This shaft carries everything that turns in a flat servomotor: gear pinion, magnets, brake disc and resolver. Distances run from the pinion's outer face, in mm.
- Pinion, bore 16: 0 to 12, in oil.
- Lip seal for a 20 shaft: 13 to 20. It keeps that oil out of the motor.
- Bearing 61904, bore 20: 23 to 32.
- Magnet ring, bore 72, 30 long: 27 to 57, bonded on from the pinion's end. The stator's bore is 87.
- Bearing 6002, bore 15: 63 to 72.
- Brake disc, bore 14 with a 5 mm keyway: 75 to 90. The brake holds 12 N m.
- Resolver rotor, bore 10 with a flat 4 from the axis: 92 to 110. Its angle must return after the brake is changed.
- 3,000 rpm, 8.3 N m peak. Three per robot, 3,000 a year.

Everything on this shaft must run true to the two bearings, so it is one piece of 42CrMo4 turned from bar. All seats are ground in one holding.

The diameters fall away from the magnet seat in both directions, so each part slides on from its own end. The magnet seat is 71.97, which leaves a film for the bond, and a 75 mm collar behind it stops the ring. The collar still passes the 87 mm stator.

The pinion seat is 16.04 for a press fit, and the bearing seats are 0.01 over their bores. The seal's track is induction-hardened and plunge-ground, because a soft track would be grooved by the lip. The front bearing has to pass over that track, which has the same 20.01 as its seat. It goes on at 100 °C, with its bore 0.02 wider, so that it leaves no score under the lip.

A 12 mm key carries the brake: 12 N m / 7 mm = 1.7 kN. Its straight 7 mm stand only 2 mm into the hub, whose keyway so bears 122 MPa; the shaft's, 3 mm deep, bears 82 MPa. Steel carries both. The resolver sits on a flat, so it goes back at the same angle. The shaft ends 0.5 mm short of it, so a screw in the M4 end thread clamps the rotor and not the shaft.

The model, in FreeCAD:

```python
"""Rotor shaft. The seal's track is induction-hardened and plunge-ground. A flat gives the resolver its angle back after a change of brake.
The shaft lies along z, with the pinion's outer face on z = 20."""

import math
import FreeCAD as App
import Part
from FreeCAD import Vector

ORIGIN = (0, 0)
EDGE = 0.5  # lead-in on turned edges
SEAT = 0.01  # a journal over its bearing's bore (k5)
SHRINK = 0.04  # a shaft over the hub that is warmed and pressed on it
PITCH = {3: 0.5, 4: 0.7, 5: 0.8, 6: 1, 8: 1.25, 10: 1.5, 12: 1.5, 16: 1.5}
BEARINGS = {"6002": (15, 32, 9), "6005": (25, 47, 12), "6202": (15, 35, 11), "6203": (17, 40, 12), "6205": (25, 52, 15), "6802": (15, 24, 5),
            "6804": (20, 32, 7), "61806": (30, 42, 7), "61808": (40, 52, 7), "61904": (20, 37, 9), "61912": (60, 85, 13), "61824": (120, 150, 16),
            "3002": (15, 32, 13), "3202": (15, 35, 15.9), "NNF5005": (25, 47, 30)}  # bore, outside, width
BRAKE_FACE = 94
FIRST_WHEEL = (21, 31)
ROTOR_BORE = 72
STACK = (47, 77)
ROTOR_FRONT, ROTOR_REAR = 43, 83  # where its bearings stand
BRAKE_LENGTH = 18
BRAKE_BORE = 14
RESOLVER_FACE, RESOLVER_LENGTH, RESOLVER_BORE, RESOLVER_FLAT = BRAKE_FACE + BRAKE_LENGTH, 18, 10, 4
KEY_SIZE, KEY_LENGTH, KEY_AT = 5, 12, 103  # DIN 6885 A


def holes(shape, places, diameter, start, end):
    for x, y in places:
        shape = shape.cut(Part.makeCylinder(diameter / 2, abs(end - start), Vector(x, y, min(start, end))))
    return shape


def tapped(shape, places, size, face, end):
    """Blind threads, drilled two and a half pitches further."""
    shape = holes(shape, places, size, face, end)
    return holes(shape, places, round(size - PITCH[size], 1), end, end + math.copysign(2.5 * PITCH[size], end - face))


def revolved(points, edge=EDGE):
    """Revolves a section of (diameter, z), listed anticlockwise, and chamfers its square outside corners."""
    points, section = [Vector(d / 2, 0, z) for d, z in points], []
    for before, at, after in zip(points[-1:] + points, points, points[1:] + points[:1]):
        a, b = before - at, after - at
        size = min(edge, 0.4 * a.Length, 0.4 * b.Length)
        square = size and at.x and abs(a.dot(b)) < 1e-9 and a.cross(b).y > 0
        section += [at + a * (size / a.Length), at + b * (size / b.Length)] if square else [at]
    face = Part.Face(Part.makePolygon(section + section[:1]))
    return face.revolve(Vector(0, 0, 0), Vector(0, 0, 1), 360)


def stepped(start, outside, edge=EDGE):
    """A turned body from z = start: each (diameter, z) runs up to that z."""
    points, low = [(0, start)], start
    for d, z in outside:
        points += [(d, low), (d, z)]
        low = z
    return revolved(points + [(0, low)], edge)


def key_seat(width, length, at, floor):
    """A shaft's keyway toward +x, DIN 6885."""
    r, low, high = width / 2, at - (length - width) / 2, at + (length - width) / 2
    edges = [Part.LineSegment(Vector(floor, r, low), Vector(floor, r, high)),
             Part.Arc(Vector(floor, r, high), Vector(floor, 0, high + r), Vector(floor, -r, high)),
             Part.LineSegment(Vector(floor, -r, high), Vector(floor, -r, low)),
             Part.Arc(Vector(floor, -r, low), Vector(floor, 0, low - r), Vector(floor, r, low))]
    return Part.Face(Part.Wire([e.toShape() for e in edges])).extrude(Vector(width, 0, 0))


def rotor_blank():
    front = ROTOR_FRONT + BEARINGS["61904"][2]
    return stepped(FIRST_WHEEL[0] - 1, [(16 + SHRINK, FIRST_WHEEL[1] + 1), (20 + SEAT, front), (25, front + 2), (ROTOR_BORE - 0.03, STACK[1]),
                                        (ROTOR_BORE + 3, STACK[1] + 2), (19, ROTOR_REAR), (15 + SEAT, BRAKE_FACE), (BRAKE_BORE - 0.02, RESOLVER_FACE),
                                        (RESOLVER_BORE - 0.02, RESOLVER_FACE + RESOLVER_LENGTH - 0.5)])


end = RESOLVER_FACE + RESOLVER_LENGTH
shaft = rotor_blank()
shaft = shaft.cut(key_seat(KEY_SIZE, KEY_LENGTH, KEY_AT, BRAKE_BORE / 2 - 3))
shaft = shaft.cut(Part.makeBox(4, 12, RESOLVER_LENGTH, Vector(RESOLVER_FLAT, -6, RESOLVER_FACE)))
shaft = tapped(shaft, [ORIGIN], 4, end, end - 9)

result = shaft
Part.show(result)
```
